The shaft joins the rotating bell of a drone motor to its two bearings. Some of these motors stand and some hang, so thrust of 80 N can pull or push. Heights are from the lower bearing's outer face.

- Bearings with 10 mm bore at 0 to 6 and 16 to 22 mm, and a spacer between them.
- An M6 x 8 screw with a 1.6 mm washer clamps both inner rings from below, against the shaft.
- The bell has a 12 mm bore from 24 to 32 mm.
- The propeller's bar is screwed down on the bell at 32 mm. It has a recess of 15 mm diameter, 1.6 mm deep, that must be centred on the shaft.
- Wet with spray; 800 a year; low mass counts.

Thrust in both directions shouldn't hang on a press fit alone. The shaft therefore has a head, 14.94 mm wide and 1.5 mm high, which lies on the bell. The bar's recess covers it with 0.1 mm to spare, so it can't lift out, and the head centres the bar.

Below it a 12.03 mm seat is pressed into the bell. The step to 10 mm lies at 22 mm and rests on the upper inner ring. The lower end stops 0.3 mm inside the lower ring, so the washer clamps the ring and not the shaft.

A 5 mm bore runs up to 27 mm. That is the tapping size for M6, so one drill makes the thread's core and takes out weight, and the closed top keeps water out. Stainless 303 resists the spray and turns cleanly from bar.

CAD program (CadQuery, mm):

```python
"""Motor shaft. z = 0 is the face that the motor stands on, 3 mm below the lower bearing's outer face."""

import cadquery as cq

CARRIER_H = 25
SHAFT_D = 10
SHAFT_SEAT = 12
SHAFT_HEAD = 15
SHAFT_HEAD_H = 1.5
SHAFT_HOLLOW = 30
BEARING_Z = 3
BELL_TOP = 35

SHAFT_END = BEARING_Z + 0.3
SHAFT_SECTION = [(0, SHAFT_END), (SHAFT_D / 2 - 0.4, SHAFT_END), (SHAFT_D / 2, SHAFT_END + 0.4), (SHAFT_D / 2, CARRIER_H), (SHAFT_SEAT / 2 - 0.2, CARRIER_H),
                 (SHAFT_SEAT / 2 + 0.015, CARRIER_H + 0.7), (SHAFT_SEAT / 2 + 0.015, BELL_TOP), (SHAFT_HEAD / 2 - 0.03, BELL_TOP),
                 (SHAFT_HEAD / 2 - 0.03, BELL_TOP + SHAFT_HEAD_H), (0, BELL_TOP + SHAFT_HEAD_H)]

result = (
    cq.Workplane("XZ")
    .polyline(SHAFT_SECTION)
    .close()
    .revolve(360, (0, 0, 0), (0, 1, 0))
    # M6 thread, 9 deep, at the mouth of the 5 mm bore
    .faces("<Z")
    .workplane()
    .hole(5, SHAFT_HOLLOW - SHAFT_END)
    .faces("<Z")
    .workplane()
    .hole(6, 9)
)
```
